Please find a home for the battery on the floor of our tracked mover. The battery measures 150 mm across, 260 lengthwise and 80 high, and weighs 5 kg. All terminals are on its rear end, none lower than 34 mm above its underside.

Datum: the middle of four M6 studs in the floor, 180 mm apart across and 160 lengthwise, standing 13 mm high. Round it, 220 x 300 mm of floor is free. A rubber pad, 3 mm thick, goes under the battery. Two straps over the top hold it down and sideways. Their feet share the studs and reach 101 mm from the middle.

Your part must keep the battery from sliding lengthwise, for instance when a van carrying the machine brakes at 1 g. Some water drips in. One per machine, 60 a year.

The straps already hold the battery down and sideways, which leaves the lengthwise push of 5 kg x 9.81 = 49 N. A sheet with a lip folded up at each end does that.

The lips stand 261 mm apart inside, which gives the battery 0.5 mm at each end. They are 25 mm high. The lowest terminal lies some 38 mm above the floor, so the rear lip stays well under it.

The tray is 202 mm wide, so the straps' feet stand on it fully. Four 7 mm holes drop over the studs, and the straps' nuts clamp the tray as well, so it needs no screws of its own.

For so small a force, 1.5 mm steel DC01 is ample. It is laser-cut, folded twice and painted against the drips.

The part in CadQuery (millimetres):

```python
"""Battery tray."""

import cadquery as cq

BATTERY = (150, 260, 80)
TRAY_T = 1.5
TRAY_LIP = 25
BATTERY_STUDS = (180, 160)

end = BATTERY[1] / 2 + 0.5 + TRAY_T
width = BATTERY_STUDS[0] + 2 * 11

inside = (
    cq.Workplane("XY", origin=(0, 0, TRAY_T))
    .box(width, 2 * (end - TRAY_T), TRAY_LIP - TRAY_T, centered=(True, True, False))
    .edges("|X and <Z")
    .fillet(TRAY_T)
)

tray = (
    cq.Workplane("XY")
    .box(width, 2 * end, TRAY_LIP, centered=(True, True, False))
    .edges("|X and <Z")
    .fillet(2 * TRAY_T)
    .cut(inside)
    .faces("<Z")
    .workplane(origin=(0, 0, 0))
    .rarray(*BATTERY_STUDS, 2, 2)
    .hole(7)
)

result = tray
```
